This part closes the lower end of a small tubular holder in the handle of an eight-channel pipette, and is the plunger's final stop. Heights are from the holder's lower face, which is solid out to 10.6 mm diameter.

- The holder has an internal M9 x 0.75 thread up to 4.5 mm, then a bore of at least 8.2 mm.
- At 15 mm a loose washer, 8 mm across with a 4.3 mm hole, is held up under a rim by a spring: 0.8 mm wire, 7.8 mm outside, 17 mm free, 2.1 N/mm.
- Seat that spring at 13.6 N, and stop the washer after 3 mm.
- A 3.94 mm shaft slides through the centre. It enters from below whenever the head is fitted, and until it is in the plug only a 12.7 mm bore guides it.
- The next part below comes as close as 1.75 mm.

The thumb may push with 45 N. It's dry in there, at room temperature. We need 20,000 a year.

The plug has to set two heights, the spring's seat and the washer's stop, so both are on one acetal moulding. A 10.6 mm flange is to bottom on the holder's face, so that the heights don't depend on how hard it is tightened. A 9 mm thread right up to the spring's seat would end at 4.5 mm, just where the holder's does, with no room to spare, and might jam there before the flange seats. So the plug's top 0.75 mm, one pitch, is 8 mm in diameter, which clears the holder's thread, 8.19 mm at its crests, and still carries the 7.8 mm spring. That leaves 3.75 mm of thread, or five turns.

The spring's seat is at 4.5 mm. That leaves the spring 10.5 mm, and (17 − 10.5) × 2.1 = 13.6 N. A tube carries on to 12 mm, 3 mm short of the washer. It is 6 mm across at its foot, so it fits inside the spring's 6.2 mm and keeps it central.

The tube's end is its smallest section, 5.84 mm outside and 4.3 mm inside, or 12.3 mm². The thumb's 45 N gives 45 / 12.3 = 3.7 MPa, which is little for acetal. The bore clears the shaft by 0.18 mm a side at the top and widens downward, which is draft but too little for a lead-in. With draft alone the mouth would be 4.57 mm, only 0.32 mm a side over the shaft, which can arrive (12.7 − 3.94) / 2 = 4.4 mm off centre and would then butt on the flange. So the mouth has a 90° countersink 8 mm across, which catches the shaft up to 2 mm off centre and leaves 1.3 mm of the screwdriver slot at each end. That doesn't cover the whole 4.4 mm: further out the shaft still butts on the flange, and whoever fits the head must move it toward the middle until the shaft drops in. Even a countersink as wide as the flange would catch it only up to (10.6 − 3.94) / 2 = 3.3 mm, and would take the slot's ends. The flange is 1 mm thick, inside the 1.75 mm allowed, and has a slot for a screwdriver. Its blade must be 10 mm wide and 1.1 mm thick, as one of 8 mm would hardly reach past the countersink. Ordinary screwdrivers 10 mm wide are 1.6 mm thick, too much for the 1.2 mm slot, so the tip of one must be ground down.

CAD program (build123d, mm):

```python
"""Holder plug. Screwed home on its flange, it seats the blow-out spring; its tube is the second stop."""

from math import radians, tan
from build123d import *

DRAFT = 0.6
stroke, blow_out = 15, 3
washer_hole = 4.3
washer_t = 0.5
stop_collar_h = 4
spindle_z = 198
disc_z = spindle_z - stop_collar_h - stroke - washer_t
holder_z = 163.5
plug_thread = 9
plug_h = 4.5
plug_tube_d = 6
plug_flange = (10.6, 1)
plug_relief = (8, 0.75)  # the thread stops a pitch short of the holder's, so that the flange seats first
plug_mouth = 8  # countersunk at 90 degrees, to catch the shaft


def lean(height):
    """What the draft adds to a diameter over this height."""
    return 2 * height * tan(radians(DRAFT))


def revolved(*corners, arc=360, mode=Mode.ADD):
    """Revolves an outline of (diameter, height) corners about Z; an arc of -180 is the front half."""
    with BuildSketch(Plane.XZ) as outline:
        Polygon(*[(d / 2, z) for d, z in corners], align=None)
    return revolve(outline.sketch, Axis.Z, arc, mode=mode)


top, (rim_d, rim_t), (relief_d, relief_h) = disc_z - blow_out - holder_z, plug_flange, plug_relief
with BuildPart() as plug:
    revolved((washer_hole + lean(top + rim_t), -rim_t), (rim_d, -rim_t), (rim_d, 0), (plug_thread, 0), (plug_thread, plug_h - relief_h),
             (relief_d, plug_h - relief_h), (relief_d, plug_h), (plug_tube_d, plug_h), (plug_tube_d - lean(top - plug_h), top), (washer_hole, top))
    revolved((0, -rim_t), (plug_mouth, -rim_t), (0, plug_mouth / 2 - rim_t), mode=Mode.SUBTRACT)
    with Locations((0, 0, -rim_t)):
        Box(2 * rim_d, 1.2, 1.6, mode=Mode.SUBTRACT)

result = plug.part
```
